A take-out robot lifts small, freshly moulded parts by suction. This job is for the cup that touches them.

- Parts weigh up to 0.1 kg and can be at 120 °C. They are never painted.
- The flat patch for the cup is 18 mm across. It may be slightly tilted, and its height varies.
- Vacuum: 0.6 bar. Pull should be at least twice the part's weight.
- The cup is stretched by hand over a barbed nipple meant for a 5 mm bore. The barb sits about 5 mm from the nipple's shoulder, and the cup must not slip off it.
- Worn cups are replaced on the machine.
- 1,000 a year.

Heat rules out most soft plastics, so the cup is silicone, compression moulded. Tilt and uneven height call for bellows: two folds of 14.5 mm and a flared lip of 15 mm, which stays inside the 18 mm patch.

The walls are 0.8 mm so that the folds give easily. The lip tapers to 0.7 mm and ends in a round edge.

For the pull I count only the 6.8 mm opening inside the narrowest fold: 36 mm² × 0.06 = 2.2 N, against 1 N of weight. The lip's larger area is a reserve.

The neck is 12 mm thick round a 5 mm bore, stiff enough to grip the nipple. The bore narrows to about 4.5 mm over 4.6 mm, then opens into a cone. The barb catches behind that edge.

Air blows the cup off its core. The 6.8 mm waist has to stretch over 12.9 mm, not quite double, which silicone allows. Overall height is 27 mm.

The model, in CadQuery:

```python
"""Small green cup."""

import math
import cadquery as cq

LEAD = 0.5  # lead-in chamfers
LIP_R = 0.35
CORE_LEAN = math.tan(math.radians(1.5))  # sizes the bore's narrow end, as if it ran down to the shoulder; it ends higher, so its draft is a little over 3 degrees
SMALL_GREEN = dict(lip=15, folds=(14.5, 14.5), root=8.4, first=7.6, pitch=7.3, crest_r=1.4, root_r=0.8, wall=0.8, neck=12, shoulder=17.6, blend=0.5, height=27, bore=5)


def tangent(a, b):
    """The straight edge from one round to the next: its start, its end and its heading."""
    dx, dz = b[0] - a[0], b[1] - a[1]
    heading = math.atan2(dz, dx) - math.asin((b[2] - a[2]) / math.hypot(dx, dz))
    start, end = [(x + r * math.sin(heading), z - r * math.cos(heading)) for x, z, r in (a, b)]
    return start, end, heading


def rounded_outline(rounds, plane="XZ"):
    following = rounds[1:] + rounds[:1]
    straights = [tangent(a, b) for a, b in zip(rounds, following)]
    outline = cq.Workplane(plane).moveTo(*straights[0][0])
    for (_, end, _), (start, _, _), corner in zip(straights, straights[1:] + straights[:1], following):
        outline = outline.lineTo(*end)
        if corner[2]:
            outline = outline.tangentArcPoint(start, relative=False)
    return outline.close()


def bellows_rounds(cup):
    """The outside of a bellows from the lip up: lip, a root and a crest for each fold, the blend into the neck."""
    rounds = [(cup["lip"] / 2 - LIP_R, LIP_R, LIP_R)]
    for k, fold in enumerate(cup["folds"]):
        z = cup["first"] + k * cup["pitch"]
        below = cup["pitch"] / 2 if k else min(cup["pitch"], cup["first"]) / 2
        rounds += [(cup["root"] / 2 + cup["root_r"], z - below, -cup["root_r"]), (fold / 2 - cup["crest_r"], z, cup["crest_r"])]
    return rounds + [(cup["neck"] / 2 + cup["blend"], cup["shoulder"], -cup["blend"])]


def bellows_outline(cup):
    outside = bellows_rounds(cup)
    blend, *folds = [(x, z, cup["wall"] - r) for x, z, r in outside[:0:-1]]
    (x, z), _, heading = tangent(blend, folds[0])
    bore, top = cup["bore"] / 2, cup["height"] - LEAD
    narrow = bore - (top - cup["shoulder"]) * CORE_LEAN
    throat = (narrow, z + (narrow - x) * math.tan(heading), 0)  # the nipple's barb catches behind this edge
    rim = (cup["neck"] / 2 - LEAD, top, LEAD)
    return [*outside, rim, (bore + LEAD, top, LEAD), throat, *folds]


outline = bellows_outline(SMALL_GREEN)

result = rounded_outline(outline).revolve(360, (0, 0, 0), (0, 1, 0))
```
